This foot joins the left leg of a sausage stuffer's frame to its base, and holds the meat canister down. Heights are from the base's deck, distances from the canister's upright axis.

- Leg: steel bar, 30 mm wide and 6 thick, centred 85.5 mm out; its end is 21 mm up.
- Base: an M8 stud, 83 mm out, goes down through the deck. Its weld flange is 9 mm across.
- Canister: 62 mm radius. A tab on its side is 22 mm wide and 4 thick, with its underside 2 mm up, and reaches 75.5 mm out.
- The canister slides in from the front and must stop with its tab centred on the leg.
- The leg pulls up with 1740 N at worst. Seal drag lifts the tab when the piston is raised.
- Wet, salty surroundings; washed often.
- 20,000 a year.

The foot has to pass a pull from leg to stud and also form a pocket for the tab. That is an awkward solid to weld up from bar, so it is investment cast in steel and nickel plated with the frame.

The leg stands on a 6 x 30 mm neck. Only 2.5 mm separates its line from the stud's, so the pull hardly tips the foot. A lip 7 mm thick reaches in to 68 mm from the axis and covers 7.5 mm of the tab. It leaves 1.5 mm over the tab and 2 mm beyond its end, enough for an easy slide.

The notch is open to the front, the inside and the sole, so it needs no core and rinses clean. Its closed back, 4 mm thick, is the canister's stop. Beside the notch, 13 mm of solid sole remains for the stud's flange. A 3 mm fillet joins lip and neck.

CAD program (FreeCAD, mm):

```python
"""Left foot."""

import FreeCAD as App
import Part
from FreeCAD import Vector

BAR_W = 30
BAR_T = 6
FOOT_IN, FOOT_OUT, FOOT_H, LEG_X = 77.5, 90.5, 21, 85.5
LIP_X, LIP_Z, LIP_TOP, HEEL_H, NOTCH_R = 68, 7.5, 14.5, 12.5, 0.8
TAB_W = 22


def fillet_at(shape, radius, point):
    """Fillet the edge whose middle is at the point"""
    edges = [e for e in shape.Edges if e.CenterOfMass.distanceToPoint(point) < 1e-6]
    return shape.makeFillet(radius, edges)


def make_right_foot():
    """About the canister's axis. The notch takes a tab; its closed back is the canister's stop"""
    leg_in, leg_out = LEG_X - BAR_T / 2, LEG_X + BAR_T / 2
    notch = Part.makeBox(BAR_W, BAR_W, BAR_W, Vector(FOOT_IN - BAR_W, TAB_W / 2 - BAR_W, LIP_Z - BAR_W))
    notch = notch.makeFillet(NOTCH_R, notch.Edges)

    profile = [(LIP_X, 0), (FOOT_OUT, 0), (FOOT_OUT, HEEL_H), (leg_out, FOOT_H), (leg_in, FOOT_H),
               (leg_in, LIP_TOP), (LIP_X, LIP_TOP), (LIP_X, 0)]
    wire = Part.makePolygon([Vector(x, -BAR_W / 2, z) for x, z in profile])
    foot = Part.Face(wire).extrude(Vector(0, BAR_W, 0))
    foot = fillet_at(foot, BAR_T / 2, Vector(leg_in, 0, LIP_TOP))
    foot = fillet_at(foot, NOTCH_R, Vector(LIP_X, 0, LIP_TOP))
    return foot.cut(notch)


result = make_right_foot().mirror(Vector(0, 0, 0), Vector(1, 0, 0))
Part.show(result)
```
